Two of these slide opposite each other in a gripper, 6 mm each; 2,000 a year. Measure x from the gripper's centre with the jaws closed, z from its finger side.

- Guide: hard-anodised T-slot, 30.95 wide, z 8.53 to 22.47, corner radius 1; neck 17 wide, its edges chamfered 0.4 where it meets the slot; ends at x 62.5. Greased.
- Drive: a steel wing, 4.92 thick and 11 wide on a 4.5 web, leaning outward 0.4 per mm of z, inner face at x 3 for z 0. It moves between z 2.5 and 25, pushing with 1,650 N or pulling with 1,475 N.
- A fixed plate lies below z 2, out to x 17.5.
- Finger: foot 16 wide and 40 long on z 4.5, centred at x 42.5; two M6 24 apart, 10 mm key, 5 mm pin. It brings 920 N at 125 mm.
- Switch cam: 60° dovetail on top, 13.5 wide, 4.2 deep, 28.5 long from the outer end; M3 lock screw 2.7 from that end.

Sliding faces, a hooked drive and customers' finger screws meet in one part, so it is 16MnCr5: milled soft, broached, case hardened, then ground on guide, ramps and finger seat.

The flanges measure 30.89 x 13.89 mm, 0.06 mm under the guide. Their 1 mm chamfers clear the guide's round corners. The jaw is 62 mm long and ends flush when closed; about 48 mm of its top still bears when open. Pockets 0.4 mm deep in the running faces hold grease.

The wing's slot is 12.6 mm wide, which leaves 2 mm walls in the 16.6 mm neck. Its lip is 4 mm thick. A grip near open bends those walls most: 737 N at 3.15 mm gives 2,320 / (8.1 x 2² / 6) = 430 MPa, plus 45 in tension. The flange above relieves them, but this needs testing.

The cam's lock screw is tapped from both sides, so one jaw serves left and right.

The part in CadQuery (millimetres):

```python
"""Base jaw. x counts from its inner end, which stands at the brief's x 0.5; z is the brief's."""

import math
import cadquery as cq

M3 = (3, 0.5, 2.5)
M6 = (6, 1, 5)
DRILL_POINT = 140
EDGE = 0.3  # broken edges and the mouths of holes
COAT = 0.05  # the housing's hard anodising; half grows outward, so a bore or slot closes by this much


def pair(x, y):
    return [(-x, y), (x, y)]


JAW_STROKE = 6
PISTON_STROKE = 15
SLOPE = JAW_STROKE / PISTON_STROKE
RAMP_ANGLE = math.degrees(math.atan(SLOPE))
SLOT_W, SLOT_NECK, SLOT_Z0, SLOT_Z1 = 31, 17, 8.5, 22.5
SLOT_R = 1  # the slot's corners bear the jaws' tilting moment at every grip
REAM_STOCK, REAM_RUNOUT = 0.2, 1.5  # pilot under a reamed hole
JAW_L = 62
GUIDE_PLAY = 0.06 + COAT  # the jaws are matched to the coated slot
NECK_GAP, JAW_CHAMFER = 0.2, SLOT_R  # the flanges' edges clear the slot's round corners
JAW_W, JAW_NECK = SLOT_W - GUIDE_PLAY, SLOT_NECK - 2 * NECK_GAP
FLANGE_Z, JAW_Z1 = SLOT_Z0 + GUIDE_PLAY / 2, SLOT_Z1 - GUIDE_PLAY / 2
ROOT_R = 0.5
JAW_Z0 = 2.3  # the inner end runs just over the plate
JAW_LEAD, SKID_H, SKID_R, SKID_Y = 0.6, 0.5, 1.5, 9.85  # lead-ins, so that no edge scrapes the guide
GREASE_POCKETS, GREASE_L, GREASE_W, GREASE_DEPTH = [(JAW_L / 2, -12), (JAW_L / 2, 12)], 16, 3, 0.4
FINGER_L, FINGER_Z, FINGER_PITCH, FINGER_TAP, FINGER_DRILL = 40, 4.5, 24, 9, 11.5
TENON_W, TENON_DEPTH, FINGER_PIN_D, FINGER_PIN_DEPTH = 10, 3, 5, 6
FINGER_X = JAW_L - FINGER_L / 2
FINGER_HOLES = [(FINGER_X + x, y) for x, y in pair(FINGER_PITCH / 2, 0)]
HOOK_X = 2.5
LIP_T = 4
WING_T = 5
WING_SLOT_W = 12.6
HOOK_R = 0.8
THROAT_W = 5.6
MOUTH_LEAD = 0.5
MOUTH_DEPTH = 1
DOVETAIL_W, DOVETAIL_DEPTH, DOVETAIL_ANGLE = 13.5, 4.2, 60
DOVETAIL_L, DOVETAIL_R = 28.5, 6  # its end stops the cam before it leaves its screw
DOVETAIL_Z = JAW_Z1 - DOVETAIL_DEPTH
CAM_SCREW_X, CAM_SCREW_Z, CAM_SCREW_MOUTH = JAW_L - 2.7, JAW_Z1 - 2.6, 0.25


def point_length(d):
    return d / 2 / math.tan(math.radians(DRILL_POINT / 2))


def ramp(hook_x, offset, z):
    """(x, z) on the slope that lies offset outward of the hook face, which starts at hook_x."""
    return hook_x + offset / math.cos(math.radians(RAMP_ANGLE)) + SLOPE * z, z


def ramp_band(hook_x, inner, outer, top):
    """The strip between two slopes, from z = 0 to top."""
    return [ramp(hook_x, inner, 0), ramp(hook_x, outer, 0), ramp(hook_x, outer, top), ramp(hook_x, inner, top)]


MOUTH_X = ramp(HOOK_X, WING_T / 2, JAW_Z0)[0]
MOUTH_L = WING_T / math.cos(math.radians(RAMP_ANGLE)) + 2 * MOUTH_LEAD
MOUTH_W, MOUTH_R = WING_SLOT_W + 2 * MOUTH_LEAD, HOOK_R + MOUTH_LEAD


def stepped_hole(*steps, mouth=EDGE):
    """A hole of (diameter, depth) steps, with a 90 degree chamfer at its mouth and a drill's point."""
    outline, top = [(0, 0), (steps[0][0] / 2 + mouth, 0)], mouth
    for d, depth in steps:
        outline += [(d / 2, -top), (d / 2, -depth)]
        top = depth
    outline.append((0, -top - point_length(steps[-1][0])))
    return cq.Workplane("XZ").polyline(outline).close().revolve(360, (0, 0, 0), (0, 1, 0))


# T-section
jaw = (
    cq.Workplane(origin=(0, 0, FLANGE_Z))
    .box(JAW_L, JAW_W, JAW_Z1 - FLANGE_Z, centered=(False, True, False))
    .edges("|X")
    .chamfer(JAW_CHAMFER)
)
neck = cq.Workplane(origin=(0, 0, JAW_Z0)).box(
    JAW_L, JAW_NECK, FLANGE_Z - JAW_Z0, centered=(False, True, False)
)
jaw = (
    jaw.union(neck)
    .edges("|X")
    .edges(
        cq.selectors.BoxSelector(
            (0, -JAW_NECK / 2 - 0.1, FLANGE_Z - 0.1), (JAW_L, JAW_NECK / 2 + 0.1, FLANGE_Z + 0.1)
        )
    )
    .fillet(ROOT_R)
)

# Broken edges at the outer end
jaw = jaw.cut(
    cq.Workplane("XY")
    .pushPoints([(JAW_L, JAW_W / 2), (JAW_L, -JAW_W / 2)])
    .polygon(4, 2 * EDGE)
    .extrude(JAW_Z1)
)
jaw = jaw.cut(
    cq.Workplane("XZ", origin=(JAW_L, 0, JAW_Z1)).polygon(4, 2 * EDGE).extrude(JAW_W / 2, both=True)
)

# Slanted inner end, finger face and tenon slot
jaw = (
    jaw.cut(
        cq.Workplane("XZ")
        .polyline(ramp_band(HOOK_X, -JAW_L, -LIP_T, JAW_Z1))
        .close()
        .extrude(JAW_W / 2, both=True)
    )
    .cut(cq.Workplane(origin=(FINGER_X, 0, 0)).box(FINGER_L, JAW_W, 2 * FINGER_Z))
    .cut(cq.Workplane(origin=(FINGER_X, 0, 0)).box(TENON_W, JAW_W, 2 * (FINGER_Z + TENON_DEPTH)))
)

# Undercut slot for the wedge's wing, with round roots and a chamfered mouth
lip = cq.Plane(origin=(ramp(HOOK_X, -LIP_T, 0)[0], 0, 0), xDir=(1, 0, -SLOPE), normal=(SLOPE, 0, 1))
wing_slot = (
    cq.Workplane(lip)
    .center(LIP_T + WING_T / 2, 0)
    .rect(WING_T - 2 * HOOK_R, WING_SLOT_W - 2 * HOOK_R)
    .offset2D(HOOK_R)
    .extrude(JAW_L)
)
throat = cq.Workplane(lip).center(LIP_T / 2, 0).rect(LIP_T + WING_T, THROAT_W).extrude(JAW_L)
mouth = (
    cq.Workplane("XY", origin=(MOUTH_X, 0, JAW_Z0))
    .rect(MOUTH_L - 2 * MOUTH_R, MOUTH_W - 2 * MOUTH_R)
    .offset2D(MOUTH_R)
    .extrude(MOUTH_DEPTH, taper=45)
)
jaw = jaw.cut(wing_slot).cut(throat).cut(mouth)

# Lead-ins for the guide: chamfers at sides and back, and a skid under each flange
jaw = jaw.cut(
    cq.Workplane(lip)
    .pushPoints([(0, JAW_W / 2), (0, -JAW_W / 2)])
    .polygon(4, 2 * JAW_LEAD)
    .extrude(JAW_L)
)
back = cq.Plane(
    origin=(ramp(HOOK_X, -LIP_T, JAW_Z1)[0], 0, JAW_Z1), xDir=(1, 0, -SLOPE), normal=(0, -1, 0)
)
jaw = jaw.cut(cq.Workplane(back).polygon(4, 2 * JAW_LEAD).extrude(JAW_W / 2, both=True))
inner_end = cq.Plane(
    origin=(ramp(HOOK_X, -LIP_T, FLANGE_Z)[0], 0, FLANGE_Z), xDir=(SLOPE, 0, 1), normal=(-1, 0, SLOPE)
)
jaw = jaw.cut(
    cq.Workplane(inner_end)
    .pushPoints([(SKID_H - SKID_R, JAW_W / 2), (SKID_H - SKID_R, -JAW_W / 2)])
    .slot2D(JAW_W - 2 * SKID_Y + 2 * SKID_R, 2 * SKID_R, 90)
    .extrude(-SKID_R)
)

# Grease pockets in both running faces of each flange
for z in (FLANGE_Z, JAW_Z1 - GREASE_DEPTH):
    jaw = jaw.cut(
        cq.Workplane("XY", origin=(0, 0, z))
        .pushPoints(GREASE_POCKETS)
        .slot2D(GREASE_L + GREASE_W, GREASE_W)
        .extrude(GREASE_DEPTH)
    )

# Finger screws and locating hole
finger_hole = stepped_hole((M6[0], FINGER_TAP), (M6[2], FINGER_DRILL)).rotate((0, 0, 0), (1, 0, 0), 180)
for x, y in FINGER_HOLES:
    jaw = jaw.cut(finger_hole.translate((x, y, FINGER_Z)))
pin_hole = stepped_hole(
    (FINGER_PIN_D, FINGER_PIN_DEPTH), (FINGER_PIN_D - REAM_STOCK, FINGER_PIN_DEPTH + REAM_RUNOUT)
).rotate((0, 0, 0), (1, 0, 0), 180)
jaw = jaw.cut(pin_hole.translate((FINGER_X, 0, FINGER_Z + TENON_DEPTH)))

# Dovetail for the switch cam, tapped from both sides so that one jaw serves left and right
jaw = jaw.cut(
    cq.Workplane("XY", origin=(JAW_L, 0, DOVETAIL_Z))
    .rect(2 * DOVETAIL_L - 2 * DOVETAIL_R, DOVETAIL_W - 2 * DOVETAIL_R)
    .offset2D(DOVETAIL_R)
    .extrude(DOVETAIL_DEPTH, taper=90 - DOVETAIL_ANGLE)
)
cam_hole = stepped_hole((M3[0], JAW_W / 2), mouth=CAM_SCREW_MOUTH)
for side in (-1, 1):
    jaw = jaw.cut(
        cam_hole.rotate((0, 0, 0), (1, 0, 0), -90 * side).translate(
            (CAM_SCREW_X, side * JAW_W / 2, CAM_SCREW_Z)
        )
    )

result = jaw
```
